Dry food of up to 900 g or 1.5 litres falls from a trough into a weigh bucket, and this is the bucket's front wall. In mm from the pivot of the flap that closes the bottom, with y backward and z up, two flat sides stand at x ±80 and are cut to follow this wall, the back's inner face is at y −11, the trough's underside at z 45, and the flap, when shut, slopes down to the front at 45° with its upper face 8.6 from the pivot; the dose then drops into a funnel mouth that starts at y −142. The bucket hangs on a 5 kg load cell, so its own weight counts, and 500 a year are needed.

The wall sets how much the bucket holds and how long the flap must be. I fold it once from laser-cut stainless steel 304, which suits dry food. At 1.2 mm it weighs 160 × 151 × 1.2 mm × 7.9 g/cm³ = 0.23 kg, little for a 5 kg cell.

The upper part stands upright at y −133, inside the funnel's mouth, from z 35 down to a knee at z −45. Its rim stays 10 mm below the level of the trough. Below the knee it slopes back at about 51° to the level, steep enough for grain to slide off. Without the knee, the wall would meet the flap 197 mm from the pivot instead of 133 mm, and the flap would be that much longer and heavier.

The section inside is about 121 cm², and 16 cm of width make 1.93 litres to the brim. As drawn, the lower edge ends 0.14 mm short of the shut flap. Folding and welding can put that edge about 0.3 mm out, so the gap alone doesn't keep the flap from jamming. The lever that locks the flap is therefore welded on in a jig, with the flap held shut, which takes up the error: the flap doesn't jam on the edge and grain stays in.

CAD program (OpenSCAD, mm):

```openscad
// Bucket front.

$fn = 96;

SHEET = 1.2;
BUCKET_W = 160;
BUCKET_TOP = 35;
BUCKET_FRONT = -133;
BUCKET_KNEE = [BUCKET_FRONT, -45];
BUCKET_LIP = [-88, -100];

function polar(r, a) = r * [cos(a), sin(a)];

function arc(centre, r, from, to, steps = 16) =
    [for (i = [0:steps]) centre + polar(r, from + (to - from) * i / steps)];

// Section of a sheet that runs straight down from start and bends at knee towards end:
// the points lie on the outer face, the inner radius is t.
module folded(start, knee, end, t) {
    way = end - knee;
    bend = atan2(way[0], -way[1]);
    centre = knee + 2 * t * [1, tan(bend / 2)];
    polygon(concat(
        [start],
        arc(centre, 2 * t, 180, 180 + bend),
        [end, end + polar(t, bend)],
        arc(centre, t, 180 + bend, 180),
        [start + [t, 0]]
    ));
}

rotate([90, 0, 90])
    linear_extrude(BUCKET_W, center = true)
        folded([BUCKET_FRONT, BUCKET_TOP], BUCKET_KNEE, BUCKET_LIP + [-0.1, 0.1], SHEET);
```
